The stereo camera head of a robotic mower needs a front that closes its housing against a hose jet and holds two lenses and a status light in place. The housing's open rim is flat and 2 mm thick; half its outline, in mm from the middle and from the head's floor, runs through (30, 0), (57.5, 7.5), (59, 26) and (29, 35.5), with radii of 30, 5, 4 and 90. Two lens barrels of 12 mm stand 45 mm each side of the middle, 17 mm up, and end 2.6 mm ahead of the rim, with their glass 1 mm further; a 5 mm light pipe between them ends at 2.3 mm. All three are soldered to one board, which is screwed into the housing before this piece goes on. Yearly need: 60,000.

If the cameras looked through this piece, it would need optical faces and would put scratches in both pictures. I let the barrels pass through it instead, so it only has to seal and look dark. It is moulded in polycarbonate.

The plate is 2 mm thick and stays 0.6 mm inside the housing's outline. That leaves 1.4 mm of rim to glue on, and small errors between the two outlines don't show as a step. Its front edge is bevelled by 0.8 mm.

The lens holes are 12.5 mm and the light's hole 5.5 mm, each 0.5 mm wider than what passes through it. Closer holes would be easier to seal, but the barrels are already fixed 90 mm apart, and holes of 12.1 mm would take up only 0.1 mm of error in that distance; moulding and soldering can bring more. These take up 0.5 mm. I seal them with a glue that fills a gap of 0.5 mm, because a barrel or the light pipe may touch one side of its hole and leave the whole gap on the other. Round each lens a tapered collar stands 0.7 mm proud, which lengthens the glued joint to 2.6 mm, where the barrel ends, and surrounds the barrel's end. The glass still stands 0.9 mm ahead of the collar, so the collar can't cut into its view. A low raised panel lies along the lower edge.

The part in build123d (millimetres):

```python
"""Camera window, in the mower's coordinates: y points to the rear and z up.
The head's floor lies at z = 237 and the housing's rim at y = -106."""

import math
from build123d import *

HEAD_Z = 237
HEAD_FRONT = -106
HEAD = [(30, 0, 30), (57.5, 7.5, 5), (59, 26, 4), (29, 35.5, 90)]  # half of its face, from the bottom up
LENS_X, LENS_UP = 45, 17


def tan(degrees):
    return math.tan(math.radians(degrees))


def whole(half):
    """The outline of which this is the +x side."""
    return [*half, *[(-x, y, r) for x, y, r in reversed(half)]]


def corners(outline):
    """Each corner with the directions into it and out of it."""
    spots = [Vector(p[0], p[1]) for p in outline]
    for k, p in enumerate(outline):
        yield spots[k], p[2] if len(p) > 2 else 0, (spots[k] - spots[k - 1]).normalized(), (spots[(k + 1) % len(spots)] - spots[k]).normalized()


def inset(outline, by):
    """The outline moved inward, with its radii."""
    moved = []
    for p, r, a, b in corners(outline):
        q = p + Vector(-a.Y - b.Y, a.X + b.X) * (by / (1 + a.dot(b)))
        moved.append((q.X, q.Y, r and max(r - by * math.copysign(1, a.cross(b).Z), 0.5)))
    return moved


def loop(outline, height=0):
    """The outline as a wire, at a height or on a sloping plane height(x, y)."""
    lift = lambda p: Vector(p.X, p.Y, height(p.X, p.Y) if callable(height) else height)
    ends, arcs, edges = [], [], []
    for p, r, a, b in corners(outline):
        half = math.acos(max(-1, min(1, a.dot(b)))) / 2
        start, end = lift(p - a * r * math.tan(half)), lift(p + b * r * math.tan(half))
        ends.append((start, end))
        if not r:
            arcs.append([])
        elif callable(height):
            arcs.append([Edge.make_bezier(start, lift(p), end, weights=[1, math.cos(half), 1])])
        else:
            arcs.append([Edge.make_three_point_arc(start, lift(p + (b - a).normalized() * (r / math.cos(half) - r)), end)])
    for k, arc in enumerate(arcs):
        edges += [*arc, Edge.make_line(ends[k][1], ends[(k + 1) % len(ends)][0])]
    return Wire(edges)


def slab(outline, *levels):
    """A solid through the outline at each level (inset, height)."""
    return Solid.make_loft([loop(inset(outline, by), height) for by, height in levels], ruled=True)


def prism(outline, z0, z1, draft=0, by=0):
    """The outline, inset at z0, extruded to z1; draft narrows it on the way."""
    if not draft:
        return Solid.extrude(Face(loop(inset(outline, by), z0)), (0, 0, z1 - z0))
    return slab(outline, (by, z0), (by + abs(z1 - z0) * tan(draft), z1))


def along(outline, y0, y1, draft=0, by=0):
    """An outline in x and z, extruded along y."""
    return Plane.XZ.location * prism(outline, -y0, -y1, draft, by)


def pin(d, z0, z1, at=(0, 0), draft=0):
    """A round boss or hole, d across at z0; draft narrows it toward z1."""
    plane, length = Plane((at[0], at[1], z0), x_dir=(1, 0, 0), z_dir=(0, 0, z1 - z0)), abs(z1 - z0)
    return Solid.make_cone(d / 2, d / 2 - length * tan(draft), length, plane) if draft else Solid.make_cylinder(d / 2, length, plane)


def pin_y(d, y0, y1, at, draft=0):
    return Plane.XZ.location * pin(d, -y0, -y1, at, draft)


def head_outline():
    return [(x, HEAD_Z + z, r) for x, z, r in whole(HEAD)]


with BuildPart() as window:
    add(Plane.XZ.location * slab(head_outline(), (0.6, -HEAD_FRONT), (0.62, 1.2 - HEAD_FRONT), (1.4, 2 - HEAD_FRONT)))
    add([pin_y(16, HEAD_FRONT - 1, HEAD_FRONT - 2.7, (x, HEAD_Z + LENS_UP), 20) for x in (LENS_X, -LENS_X)])
    add(along(whole([(22, HEAD_Z + 1.6, 0), (17, HEAD_Z + 6.5, 1)]), HEAD_FRONT - 1, HEAD_FRONT - 2.7))
    # holes 0.5 wider than the barrels and the light pipe, which are fixed before the plate goes on; glue fills the gap
    add([pin_y(12.5, HEAD_FRONT + 1, HEAD_FRONT - 4, (x, HEAD_Z + LENS_UP)) for x in (LENS_X, -LENS_X)] + [pin_y(5.5, HEAD_FRONT + 1, HEAD_FRONT - 4, (0, HEAD_Z + LENS_UP))], mode=Mode.SUBTRACT)

result = window.part
```
